Cables leave the middle of a robot's turret and have to be held before they go on to the arm. I need a bracket for two bought clamps.

It stands on a level face with two M8 screws, 32 mm apart in a line that runs inboard. Datum is the outer screw and that face. The main clamp holds a bundle in 35 mm conduit. Its M5 screw sits 47 mm forward and 107 up, and the clamp bears on an upright surface 28 outboard, facing outward. The second clamp holds the swing motor's two cables. Its M5 screw sits 25.5 forward and 142 up, and it faces inboard.

Allow a pull of 100 N at either clamp, in any direction, reversing with every move. Each clamp must come off with one tool, from its own side. Dusty hall; 300 a year.

One bent sheet does the job: a foot with two 9 mm holes and an upright whose two faces take the two clamps back to back.

It is 5 mm S235, cut by laser and bent once at an inside radius of 5. That thickness gives an M5 thread about six turns, so both clamp screws are tapped straight into the sheet and nobody has to hold a nut behind it. It is also strong enough: 100 N at 142 up bends the 64 wide upright with 14.2 N m, or 53 MPa. S235 bears about 180 MPa in reversed bending, and its cut edges take only a part of that away.

The upright is 64 wide at the foot and widens by 44 toward the front from 76 above the bend, where the main clamp's screw lies outside the foot's width. A small tab on the rear edge and three plain holes complete the outline.

The part in FreeCAD (millimetres):

```python
"""Harness bracket, drawn in the robot's frame: x runs forward, y inboard and z up.
The brief's datum, the outer screw at the face under the foot, lies at (-116, -54, 390).
The 5 mm between DOME_TOP and that face are the foot of another bracket, which the same two screws hold."""

import FreeCAD as App
import Part
from FreeCAD import Vector

X, Y, Z = Vector(1, 0, 0), Vector(0, 1, 0), Vector(0, 0, 1)


def rectangle(x0, x1, y0, y1):
    return (x0, y0), (x1, y0), (x1, y1), (x0, y1)


def clamp_bolt(place, radius):
    """Where the screw of a clamp meets the sheet. The clamp's tab points to -x, and bears on the face toward +y."""
    tab = radius + 9
    return place.multVec(Vector(-tab, radius, 0))


CLAMP_WALL = 5.5
CONDUIT_D = 35
RISER_CLAMP_RADIUS = CONDUIT_D / 2 + CLAMP_WALL
MOTOR_CLAMP_RADIUS = 22 / 2 + CLAMP_WALL
DOME_TOP = 385
BRACKET_THICK = 5
BRACKET_BOLTS = ((-116, -22), (-116, -54))
UPRIGHT_Y = -72
FOOT_Z = DOME_TOP + BRACKET_THICK
BEND_Z = FOOT_Z + 2 * BRACKET_THICK  # the bend's axis
OUTER_Y = UPRIGHT_Y - 2 * BRACKET_THICK  # the upright's outer face

TURRET_CLAMP = App.Placement(Vector(-42, OUTER_Y - RISER_CLAMP_RADIUS, 514), App.Rotation(Y, -33))
TURRET_CLAMP_BOLT = clamp_bolt(TURRET_CLAMP, RISER_CLAMP_RADIUS)
MOTOR_CLAMP = App.Placement(
    Vector(-104, UPRIGHT_Y - BRACKET_THICK + MOTOR_CLAMP_RADIUS, 510),
    App.Rotation(Y, -58) * App.Rotation(Z, 180))
J1_CLAMP_BOLT = clamp_bolt(MOTOR_CLAMP, MOTOR_CLAMP_RADIUS)


def wall(points, holes, bend_y):
    """A flat of a sheet piece: its outline (anticlockwise) and holes (x, y, d).
    The corners that lie at no bend are rounded."""
    corners = [Vector(x, y, 0) for x, y in points]
    plate = Part.Face(Part.makePolygon(corners + corners[:1])).extrude(Vector(0, 0, BRACKET_THICK))
    free = [e for e in plate.Edges
            if abs(e.CenterOfMass.z - BRACKET_THICK / 2) < 0.01 and e.CenterOfMass.y > bend_y + 0.01]
    plate = plate.makeFillet(3, free)
    return plate.cut([Part.makeCylinder(d / 2, BRACKET_THICK + 2, Vector(x, y, -1)) for x, y, d in holes])


foot = wall(rectangle(-148, -84, UPRIGHT_Y, -6), [(x, y, 9) for x, y in BRACKET_BOLTS], UPRIGHT_Y)
foot.translate(Vector(0, 0, FOOT_Z))

# The upright is drawn with x toward -x of the robot and y up, from the end of the bend
upright = wall(
    ((0, 0), (64, 0), (64, 36), (73, 36), (73, 62), (64, 62), (64, 176), (-44, 176), (-44, 76), (0, 76)),
    ((40, 158, 5), (14, 158, 5), (52, 106, 6)), 0)
upright_place = App.Placement(Vector(-84, OUTER_Y, BEND_Z), App.Rotation(Z, 180) * App.Rotation(X, 90))
upright = upright.transformed(upright_place.toMatrix())

section = [Vector(x, UPRIGHT_Y, z) for x, z in rectangle(-148, -84, FOOT_Z, FOOT_Z + BRACKET_THICK)]
bend = Part.Face(Part.makePolygon(section + section[:1])).revolve(
    Vector(-84, UPRIGHT_Y, BEND_Z), Vector(-1, 0, 0), 90)

bracket = foot.fuse([bend, upright]).removeSplitter()

# Tapped holes for the clamps' screws
taps = [Part.makeCylinder(5 / 2, BRACKET_THICK + 2, Vector(bolt.x, OUTER_Y - 1, bolt.z), Y)
        for bolt in (TURRET_CLAMP_BOLT, J1_CLAMP_BOLT)]

result = bracket.cut(taps)
Part.show(result)
```
